A two-speed model gearbox uses the same small driving gear in two places, on its input shaft and on its last reduction.

- Mate: 33 teeth, module 0.8, 20° pressure angle, 5 mm wide, no profile shift; shafts 20 mm apart.
- Shaft: 5 mm with two flats 4 mm apart. It drives the gear through the flats.
- Axial room, from the shaft's shoulder at 0: a ball bearing's face stands at 5.5 mm. Its inner ring is 6.6 mm across and its outer ring starts at 8.9 mm; the fixed shield between them lies 0.3 mm behind that face. The gear may touch only the inner ring.
- Worst torque: 0.35 N m, when the clutch upstream slips. Top speed about 4,100 rpm.
- Greased, in a closed case.
- 4,000 a year.

The shaft distance settles the teeth: 2 x 20 / 0.8 − 33 = 17, which is also about the fewest that 20° teeth allow without undercut. So no profile shift is needed.

At the 6.8 mm pitch radius, 0.35 N m is 51 N on a tooth. Over 5 mm of width that is 51 / (5 x 0.8 x 0.3) = 43 MPa in the root, which is light work for sintered steel. Pressing also gives teeth and flatted bore in one stroke, with no cutting. The shape therefore stays a straight prism with one low step.

The teeth are 5 mm wide, as on the mate. An 8.2 mm hub stands 0.4 mm beyond them. It leaves 0.1 mm to the bearing and stays inside the outer ring, so the toothed face can't rub there. Even against the inner ring, the hub clears the shield by 0.3 mm. The bore is 0.06 mm wider than the nominal shaft and its flats, so the gear slides on by hand.

CAD program (build123d, mm):

```python
"""Low pinion."""

import math
from build123d import *

SIDES = (-1, 1)
Z = Vector(0, 0, 1)
CUT = Mode.SUBTRACT
SHAFT_D, SHAFT_FLATS, KEY_PLAY = 5, 4, 0.06
BACKLASH = 0.1
GEAR_MODULE = 0.8
LOW_TEETH = (17, 33)
GEAR_WIDE = 5


def sin(degrees):
    return math.sin(math.radians(degrees))


def cos(degrees):
    return math.cos(math.radians(degrees))


def tan(degrees):
    return math.tan(math.radians(degrees))


def polar(r, degrees, centre=(0, 0)):
    return centre[0] + r * cos(degrees), centre[1] + r * sin(degrees)


def level(z):
    """The plane of (x, y) at z."""
    return Plane.XY.offset(z)


def disc(d, at=(0, 0)):
    return Face(Wire.make_circle(d / 2, Plane((at[0], at[1], 0))))


def flatted(d, flats):
    """A round with two flats, which face along u."""
    u, v = flats / 2, math.sqrt(d * d - flats * flats) / 2
    return Face(Wire([Edge.make_line((u, -v), (u, v)), Edge.make_three_point_arc((u, v), (0, d / 2), (-u, v)),
                      Edge.make_line((-u, v), (-u, -v)), Edge.make_three_point_arc((-u, -v), (0, -d / 2), (u, -v))]))


def prism(plane, face, height, draft=0):
    """The face, drawn on plane, extruded by height (backward if negative) and narrowing by draft."""
    solid = Solid.extrude_taper(face, Z * abs(height), draft) if draft else Solid.extrude(face, Z * abs(height))
    return (solid.mirror(Plane.XY) if height < 0 else solid).moved(plane.location)


def pad(plane, face, height, draft=0, mode=Mode.ADD):
    add(prism(plane, face, height, draft), mode=mode)


def pocket(plane, face, depth, draft=0):
    pad(plane, face, depth, draft, CUT)


def flank_points(module, count, shift, backlash=BACKLASH):
    """(radius, half the tooth's angle) at the root, at the start, middle and tip of an involute flank."""
    pitch = module * count / 2
    base, root, tip = pitch * cos(20), pitch - (1.25 - shift) * module, pitch + (1 + shift) * module
    involute = lambda r: math.sqrt(max(r * r / base ** 2 - 1, 0)) - math.acos(min(base / r, 1))
    half = (module * (math.pi / 2 + 2 * shift * tan(20)) - backlash / 2) / (2 * pitch) + involute(pitch)
    start = max(base, root + 0.05)
    return [(r, math.degrees(half - involute(r))) for r in (root, start, (start + tip) / 2, tip)]


def teeth(module, count, shift=0, first=0):
    """A spur gear's outline, with a tooth at the angle first."""
    (root, low), *flank = flank_points(module, count, shift)
    edges, step = [], 360 / count
    for k in range(count):
        a = first + k * step
        up, down = ([polar(r, a + s * half) for r, half in flank] for s in SIDES)
        edges += [Edge.make_line(polar(root, a - low), up[0]), Edge.make_three_point_arc(*up), Edge.make_line(up[2], down[2]),
                  Edge.make_three_point_arc(*down[::-1]), Edge.make_line(down[0], polar(root, a + low)), Edge.make_line(polar(root, a + low), polar(root, a + step - low))]
    return Face(Wire(edges))


def keyed(d=SHAFT_D, flats=SHAFT_FLATS, play=KEY_PLAY):
    """The hole for a shaft with two flats."""
    return flatted(d + play, flats + play)


module = GEAR_MODULE
count = LOW_TEETH[0]
wide = GEAR_WIDE
hub = (8.2, 0, 0.4)
hole = keyed()
shift = 0
first = 0

with BuildPart() as gear:
    pad(Plane.XY, teeth(module, count, shift, first), wide)
    pad(level(-hub[1]), disc(hub[0]), hub[1] + wide + hub[2])
    pocket(level(-hub[1]), hole, hub[1] + wide + hub[2])

result = gear.part
```
